- Purpose: keep wire scraps and dust off a linear guide while its slide runs underneath.
- Datum: underside of the guide's channel is z 0, its centreline y 0.
- Supports: a block at each end, 44 wide, with its top at z 65 and M4 threads at y ±17. The threads are 688 mm apart along the guide.
- End caps stand 708 mm apart.
- The slide has a flat top at z 55. Two wings rise from it, with inner faces at y ±32, and carry a bridge whose underside is at z 75.
- Load: a hand may press with 20 N in the middle. The cover mustn't touch the slide.
- Quantity: 60 a year.

The slide reaches round the cover, so the cover can only rest on its ends and must span 688 mm in a slot 20 mm high. A flat strip, 60 × 3, has a second moment of 135 mm⁴. Under 20 N it would bend 20 × 688³ / (48 × 69,000 × 135) = 14.6 mm and rub on the slide, which is 10 below.

I let both edges droop by 7 mm. That raises the second moment to about 1,300 mm⁴ and cuts the bend to 1.5 mm, while the edges keep 3 mm above the slide. At 60 wide there are 2 mm to each wing, and the top at z 68 stays 7 under the bridge.

The section is the same all along, with thicker lips that folding wouldn't give, so it is extruded in 6063. Each piece is then sawn to 708, drilled with four 4.5 mm holes in a jig and anodised. The end caps stand just as far apart, so the saw's tolerance is +0/−0.5 mm.

The model, in build123d:

```python
"""Idler cover."""

from build123d import *

UP = Vector(0, 0, 1)
DOWN = -UP
ORIGIN = (0, 0, 0)
CUT = Mode.SUBTRACT


def pair(pitch, middle=0):
    return [middle - pitch / 2, middle + pitch / 2]


def grid(xs, ys, zs):
    """Every point with one of these x, y and z; each is a number or a list."""
    xs, ys, zs = (v if isinstance(v, list) else [v] for v in (xs, ys, zs))
    return [(x, y, z) for x in xs for y in ys for z in zs]


PITCH = {2: 0.4, 2.5: 0.45, 3: 0.5, 4: 0.7, 5: 0.8, 6: 1, 8: 1.25, 10: 1.5, 16: 2}  # ISO 261
CLEAR = {2: 2.4, 2.5: 2.9, 3: 3.4, 4: 4.5, 5: 5.5, 6: 6.6, 8: 9, 10: 11}  # ISO 273
LEAD_IN = 0.5
MODULE_L = 1000
CAP_T = 20
COVER_T = 3
IDLER_X = 252
IDLER_COVER_Z = 65
IDLER_COVER_W = 60
IDLER_END_L = 20
IDLER_END_X = [IDLER_X + CAP_T + IDLER_END_L / 2, MODULE_L - CAP_T - IDLER_END_L / 2]
IDLER_BOLT_Y = pair(34)


def facing(point, way, along=None):
    """The place at a point whose z runs that way, and whose x runs along."""
    return Location(Plane(origin=point, z_dir=way, x_dir=along))


def side_view(x):
    """The sketch plane of y and z; it extrudes to the right."""
    return Plane.YZ.offset(x)


def outline(points, mode=Mode.ADD):
    """A polygon in the open sketch."""
    area = sum(a[0] * b[1] - a[1] * b[0] for a, b in zip(points, [*points[1:], points[0]]))
    Polygon(*(points if area > 0 else points[::-1]), align=None, mode=mode)


def both_sides(half):
    """The points of an outline's right half, followed by their mirror images."""
    return [*half, *[(-u, v) for u, v in reversed(half)]]


def boss(d, length, points=(ORIGIN,), way=UP, mode=Mode.ADD):
    with Locations(*[facing(p, way) for p in points]):
        Cylinder(d / 2, length, align=(Align.CENTER, Align.CENTER, Align.MIN), mode=mode)


def hole(kind, d, depth, points, way):
    """Holes from these points into the piece. Threads are plain; a blind one has its core drilled three pitches further."""
    boss(d, depth, points, way, CUT)
    if kind == "blind thread":
        boss(d - PITCH[d], depth + 3 * PITCH[d], points, way, CUT)
    mouth = {"seat": LEAD_IN, "countersunk": d / 2}.get(kind)
    if mouth:
        with Locations(*[facing(p, way) for p in points]):
            Cone(d / 2 + mouth, d / 2, mouth, align=(Align.CENTER, Align.CENTER, Align.MIN), mode=CUT)


def drill(d, depth, points, way):
    hole("drilled", d, depth, points, way)


def cover(start, width, z, screws):
    """An extruded lid with drooping edges, which the slider's wings pass."""
    half = width / 2
    with BuildSketch(side_view(start)) as section:
        outline(both_sides([(half - 7, z), (half - 3, z - 7), (half, z - 7), (half, z - 5), (half - 5, z + COVER_T)]))
        fillet(section.vertices().group_by(Axis.Y)[-1], 4)
    extrude(section.sketch, MODULE_L - CAP_T - start)
    drill(CLEAR[4], COVER_T, grid(*screws, z + COVER_T), DOWN)


with BuildPart() as p:
    cover(IDLER_X + CAP_T, IDLER_COVER_W, IDLER_COVER_Z, (IDLER_END_X, IDLER_BOLT_Y))

result = p.part
```
